- Slides across a hinge bracket and wedges a drone's arm in its level position.
- Datum: the arm's pivot axis. The bar's axis lies 5.5 mm above it and moves from 12.3 mm to 9.5 mm inboard, then up to 2.1 mm further as it wedges.
- It runs in a slot 4.7 mm high in each of two cheeks, 28 mm over their outer faces. The slots have flat tops.
- Below it, two arm lugs carry an 8 degree ramp, and a round cam of 11 mm radius for the folded arm.
- A knob with an M3 thread screws onto each end and must not grip the cheeks.
- At mid-length, facing inboard, it takes an M2.5 stud with a hexagon collar 4.5 mm across flats; a spring pushes there with 8 to 14 N.
- Lifting load from the lugs: up to about 140 N in a hard landing.
- Greased, outdoors. 2,000 a year.

The bar must slide without rusting and bear on flat slot tops without turning. I start from 5 mm drawn brass, so the sliding surface needs no turning.

A flat 0.4 mm deep runs along the top. It keeps the bar upright in the 4.7 mm slots with 0.1 mm of play, and spreads the lift over a face instead of a line. This flat sets how far the bar wedges: 0.1 mm in height moves it 0.7 mm along an 8 degree ramp. It is held within 0.03 mm.

The body is 28.3 mm long, 0.3 mm more than the bracket, so the knobs tighten on its shoulders and stay free of the cheeks. General tolerances of 0.2 mm either way on both lengths could use up that 0.3 mm, so the body is held to 28.3 mm +0.2/0, which leaves at least 0.1 mm. Each end is turned to an M3 stud 5.5 mm long, with a relief at its root that lets the knob seat fully. At the middle a second flat, 0.7 mm deep and 6 mm wide, seats the collar, and an M2.5 thread runs right through.

The part in FreeCAD (millimetres):

```python
"""Lock bar, about its own centre, not the arm's pivot: Z runs along the bar, -Y is up and -X is inboard."""

import FreeCAD as App
import Part
from FreeCAD import Vector

M3 = 3
M25 = 2.5
LEAD_IN = 0.3
CHEEK, CHEEK_GAP = 5, 18
BRACKET_W = CHEEK_GAP + 2 * CHEEK
BAR_D = 5
BAR_L = BRACKET_W + 0.3
BAR_FLAT = 0.4  # along its top: it clocks the bar, and bears face to face on the tops of the slots
STUD_L, STUD_RELIEF_D, STUD_RELIEF = 5.5, 2.3, 1.2
SEAT_W, SEAT_DEPTH = 6, 0.7  # the bar's flat for the guide pin's collar

end = BAR_L / 2

# Radius and height, from the bar's chamfer out to the tip of the stud
half = [
    (BAR_D / 2, end - LEAD_IN),
    (BAR_D / 2 - LEAD_IN, end),
    (STUD_RELIEF_D / 2, end),
    (STUD_RELIEF_D / 2, end + STUD_RELIEF),
    (M3 / 2, end + STUD_RELIEF),
    (M3 / 2, end + STUD_L - LEAD_IN),
    (M3 / 2 - LEAD_IN, end + STUD_L),
    (0, end + STUD_L),
]
outline = half + [(r, -z) for r, z in reversed(half)]
points = [Vector(0, -r, z) for r, z in outline]
profile = Part.Face(Part.makePolygon(points + [points[0]]))
bar = profile.revolve(Vector(0, 0, 0), Vector(0, 0, 1), 360)

seat = Part.makeBox(BAR_D, BAR_D, SEAT_W,
                    Vector(SEAT_DEPTH - BAR_D / 2 - BAR_D, -BAR_D / 2, -SEAT_W / 2))
flat = Part.makeBox(BAR_D, BAR_D, BAR_L,
                    Vector(-BAR_D / 2, BAR_FLAT - BAR_D / 2 - BAR_D, -BAR_L / 2))
hole = Part.makeCylinder(M25 / 2, 2 * BAR_D, Vector(-BAR_D, 0, 0), Vector(1, 0, 0))

result = bar.cut(flat).cut(seat).cut(hole)
Part.show(result)
```
